An overload clutch sits on the intermediate shaft of a chain hoist, in grease. Its gear is clamped between two friction linings and slips at 79 N m. Your part carries the whole stack and passes the torque to the shaft.

Distances run along the shaft from the hub's back face:

- shaft: 18 mm, up to a shoulder at 43.5; key 6 x 6 x 32 with round ends, centred at 19.5, standing 2.5 mm out of the shaft
- first lining: 110 mm across, 6.5 to 9
- gear: 9 to 21, turning on a bronze bush of 30.06 mm bore, 10 to 20
- second lining: 21 to 23.5
- pressure plate: 23.5 to 27.3, with four tongues 5.9 mm wide reaching in to radius 12.7; it creeps toward the gear as the linings wear
- disc spring and its seat: to 34.4
- M30 x 1.5 nut with tab washer: to 42.7.

The spring pushes with 8.7 to 13.1 kN. Yearly need: 12,000.

The hub is a 110 mm flange on a 30 mm sleeve. Turned from solid bar, about four fifths of the steel would become chips, so it is forged. C45, hardened and tempered, suits the key and the thread. Bore, journal and friction face are ground last.

The flange is 6.5 mm thick and backs the first lining. The journal is 29.97 mm, which leaves the bush 0.09 mm to slip on. The thread starts at 28.3 mm, just past the pressure plate.

Beside the flange the journal has a grinding relief from 6.5 to 9 mm, 0.3 mm deep, with a radius of 0.6 mm against the flange. No grinding wheel can leave a sharp corner there, and a crack would start from one: the spring's 13.1 kN, pressing at a mean radius of 45 mm, bends the flange's root to about 360 MPa. The bush starts only at 10 mm and keeps its full seat.

At 79 N m the key pushes with 79 / 0.009 = 8.8 kN. Over 26 mm of straight flank, 2.5 mm high, that is 135 MPa.

Four slots, 6 mm wide and 3 mm deep, take the plate's tongues, and one also takes the tab washer's. They run 1.5 mm straight beyond the plate, so that it can follow wear. They stand at 45 degrees to the keyway, because a slot right over it would leave only 0.2 mm of steel.

CAD program (FreeCAD, mm):

```python
"""Clutch hub, with its axis along Z. The back face, from which the brief counts, lies at z = -119.5."""

import FreeCAD as App
import Part
from FreeCAD import Vector

LEAD_IN = 0.6
KEY_CORNER = 0.5
SLIP = 0.02
RUN_OUT, RUN_OUT_DEPTH, RUN_OUT_R = 2.5, 0.3, 0.6  # the journal's grinding relief, with its radius against the flange
CLUTCH_START, CLUTCH_END, CLUTCH_BORE, CLUTCH_HUB_D, CLUTCH_D = -76, -119.5, 18, 30, 110
CLUTCH_FLANGE = -113
LINING_T = 2.5
CLUTCH_GEAR_T = 12
CLUTCH_PLATE_T = 3.8
TONGUES = 4
CLUTCH_GEAR_X = CLUTCH_FLANGE + LINING_T
CLUTCH_PLATE_X = CLUTCH_GEAR_X + CLUTCH_GEAR_T + LINING_T


def turned(points):
    """Revolves a profile of (radius, z) about Z."""
    corners = [Vector(r, 0, z) for r, z in points]
    face = Part.Face(Part.makePolygon(corners + corners[:1]))
    return face.revolve(Vector(0, 0, 0), Vector(0, 0, 1), 360)


def shaft(start, steps, lead=0.5):
    """A stepped round from start upward with both ends chamfered. A step is (diameter, up to)."""
    points, z = [], start
    for d, end in steps:
        points += [(d / 2, z), (d / 2, end)]
        z = end
    first, last = points[0][0], points[-1][0]
    return turned([(0, start), (first - lead, start), (first, start + lead), *points[1:-1], (last, z - lead), (last - lead, z), (0, z)])


def through(d, start, end):
    """A bore on the axis with a lead-in at both ends."""
    r = d / 2
    return turned([(0, start), (r + LEAD_IN, start), (r, start + LEAD_IN), (r, end - LEAD_IN), (r + LEAD_IN, end), (0, end)])


def keyseat(width, length, middle, floor, turn=0):
    r = width / 2
    low, high = middle - length / 2, middle + length / 2
    a, b = Vector(-r, floor, low + r), Vector(r, floor, low + r)
    c, d = Vector(r, floor, high - r), Vector(-r, floor, high - r)
    outline = Part.Wire([
        Part.Arc(a, Vector(0, floor, low), b).toShape(),
        Part.LineSegment(b, c).toShape(),
        Part.Arc(c, Vector(0, floor, high), d).toShape(),
        Part.LineSegment(d, a).toShape(),
    ])
    seat = Part.Face(outline).extrude(Vector(0, width, 0))
    seat = seat.makeFillet(KEY_CORNER, [e for e in seat.Edges if e.CenterOfMass.y < floor + 0.01])
    return seat.rotated(Vector(0, 0, 0), Vector(0, 0, 1), turn)


CLUTCH_KEY_WIDTH = 6
CLUTCH_JOURNAL = CLUTCH_HUB_D - 0.03  # ground to f7, for the gear's bush
CLUTCH_THREAD_START, CLUTCH_KEYWAY = CLUTCH_PLATE_X + CLUTCH_PLATE_T + 1, CLUTCH_BORE / 2 + 2.8
CLUTCH_HUB = (CLUTCH_END, [(CLUTCH_D, CLUTCH_FLANGE), (CLUTCH_JOURNAL - 2 * RUN_OUT_DEPTH, CLUTCH_FLANGE + RUN_OUT), (CLUTCH_JOURNAL, CLUTCH_THREAD_START), (CLUTCH_HUB_D, CLUTCH_START)])
TAB_SLOT = (6, 49, CLUTCH_START, 12)  # one for each tongue of the pressure plate; one also takes that of a tab washer MB6, DIN 5406
TONGUE_TURN = -180 / TONGUES  # from the keyway, which so lies between two slots


def clutch_keyway():
    """For a parallel key 6 x 6, DIN 6885."""
    return Part.makeBox(CLUTCH_KEY_WIDTH, CLUTCH_KEYWAY, CLUTCH_START - CLUTCH_END, Vector(-CLUTCH_KEY_WIDTH / 2, 0, CLUTCH_END))


part = shaft(*CLUTCH_HUB, 1)
part = part.cut(through(CLUTCH_BORE + SLIP, CLUTCH_END, CLUTCH_START))
# The spring bends the flange hardest at this corner
part = part.makeFillet(RUN_OUT_R, [e for e in part.Edges if abs(e.CenterOfMass.z - CLUTCH_FLANGE) < 0.01 and e.BoundBox.XMax < CLUTCH_HUB_D / 2])
part = part.cut(clutch_keyway())
for k in range(TONGUES):
    part = part.cut(keyseat(*TAB_SLOT, TONGUE_TURN + 360 * k / TONGUES))

result = part.removeSplitter()
Part.show(result)
```
